- Closes the rear of an oil reservoir and carries the motor's front bearing and shaft seal.
- Datum: x = 0 on the case's rear face, x toward the motor. Angles run clockwise from the top, seen from the motor.
- Case: bore 76 mm, end face to 84 mm diameter.
- Bearing 6001 (12 x 28 x 8) at x = -2 to 6. Seal 12 x 22 x 6 at x = -9 to -3. Ahead of the seal, the 1 mm flange of an 18 mm tube that runs forward.
- Bearing load: 808 N at a plunger x 12/59 x 157/134 = about 190 N, turning with the shaft at 12,000 rpm.
- Three M5 screws at radius 31 mm, at 92, 212 and 332°, hold the reservoir together; heads 5 mm high on 1 mm seals.
- The motor housing's ribs centre on this part at 84.1 mm diameter.
- Earth lead: M4 ring terminal at radius 30 mm, 255°.
- Room: fan at x = 12; air bag at x = -12.
- Oil warms by 50 K. 3,000 a year.

Seal and bearing must run true to one shaft, so their seats are cut in one chucking. That makes this a turned part; 6061-T6 is light and conducts the earth current.

The bearing's load turns with the shaft and would make a loose outer ring creep. Its seat is therefore 0.024 mm under 28 mm. Warmed by 50 K, aluminium opens about 0.016 mm more than the steel ring, and on average some grip remains. Not in every plate, though: a seat at the loose end of P7, 0.014 mm under, round a ring 0.009 mm under size grips by 0.005 mm cold and is 0.011 mm loose when warm. With the press fit alone that ring would creep, so the outer ring is also bonded in with retaining compound. The bond covers about 28 mm x 3.14 x 7 mm = 600 mm², so even 1 N/mm² holds 600 N against the bearing's 190 N. A thin film goes on the motor side's half of the degreased seat, and the ring spreads it as it is pressed in; that keeps it off the balls and the seal. It cures before the motor first runs.

A spigot of 75.94 mm, 8 mm long, centres the plate in the case. Its groove squeezes a 2 mm O-ring to 1.6 mm.

Outside the case the plate is 4 mm thick, and 6 mm round the bearing. With seal and screw head it reaches x = 10, 2 mm short of the fan. The rim, 83.9 mm across, centres the motor housing.

The tube's flange lies under the shaft seal, which holds it without screws. The M4 earth thread is blind, with over 2 mm of metal before the oil.

The part in OpenSCAD (millimetres):

```openscad
// Bearing plate. Rear wall of the reservoir. Origin on the face that bears on the case, z toward the motor (the brief's x), x down

$fn = 180;
eps = 0.01;

X_MOTOR = 402;
PUMP_D = 76;
ARM_ANGLES = [110, 230, 350];
TIE_R = 31;
TIE_ANGLES = [for (a = ARM_ANGLES) a - 18];
HOT_FIT = 0.012;  // off the radius of the bearing's seat, P7, for a bearing with C3 play: the aluminium opens as the oil warms it
CASE_ROOT_D = 84;
SHAFT_GUARD_D = 18;
SHAFT_GUARD_FLANGE = 1;
SHAFT_SEAL_D = 22;
PLATE_T = 4;
PLATE_SPIGOT = 8;
EARTH_R = 30;
EARTH_ANGLE = 255;
EARTH_THREAD = 7;
X_SEAL = X_MOTOR - 9;
X_FRONT_BEARING = X_MOTOR - 2;
PITCH = 0.7;      // M4
CLEARANCE = 5.5;  // M5

// A flat-bottomed pocket, down from z = 0.
module pocket(d, depth) {
    translate([0, 0, -depth])
        cylinder(d = d, h = depth + eps);
}

// A drilled hole with its point, down from z = 0.
module drill(d, depth, angle = 140) {
    rotate_extrude()
        polygon([[0, eps], [d / 2, eps], [d / 2, -depth], [0, -depth - d / 2 / tan(angle / 2)]]);
}

// A blind thread, plain at its major diameter, over a core hole three pitches deeper.
module tap(d, depth, pitch) {
    drill(d - pitch, depth + 3 * pitch);
    pocket(d, depth);
}

// Distances to the right and up, seen from the motor, at an angle clockwise from the top.
function polar(r, angle) = [r * sin(angle), r * cos(angle)];

// Places a feature on the motor side of the plate.
module on_plate(r, angle) {
    p = polar(r, angle);
    translate([-p[1], p[0], PLATE_T])
        children();
}

fit = PUMP_D / 2 - 0.03;
rim = CASE_ROOT_D / 2 - 0.05;
seal = X_SEAL - X_MOTOR;
bearing = X_FRONT_BEARING - X_MOTOR;
hole = SHAFT_GUARD_D / 2;
seat = SHAFT_SEAL_D / 2;
floor_z = seal - SHAFT_GUARD_FLANGE;

difference() {
    rotate_extrude()
        polygon([
            [hole, floor_z - 1.2], [16, floor_z - 1.2], [17, -PLATE_SPIGOT],
            [fit - 0.5, -PLATE_SPIGOT], [fit, 1 - PLATE_SPIGOT], [fit, -5.5],
            [36.4, -5.5], [36.4, -2.8], [fit, -2.8], [fit, 0],
            [rim, 0], [rim, PLATE_T - 0.5], [rim - 0.5, PLATE_T], [19, PLATE_T],
            [18, bearing + 8], [14.5, bearing + 8],
            [14 - HOT_FIT, bearing + 7.5], [14 - HOT_FIT, bearing],  // housing seat 6001; the ring is pressed in with retaining compound
            [seat + 0.5, bearing], [seat, bearing - 1], [seat, floor_z], [hole, floor_z]
        ]);

    for (angle = TIE_ANGLES)
        on_plate(TIE_R, angle)
            pocket(CLEARANCE, PLATE_T + PLATE_SPIGOT + eps);

    on_plate(EARTH_R, EARTH_ANGLE)
        tap(4, EARTH_THREAD, PITCH);
}
```
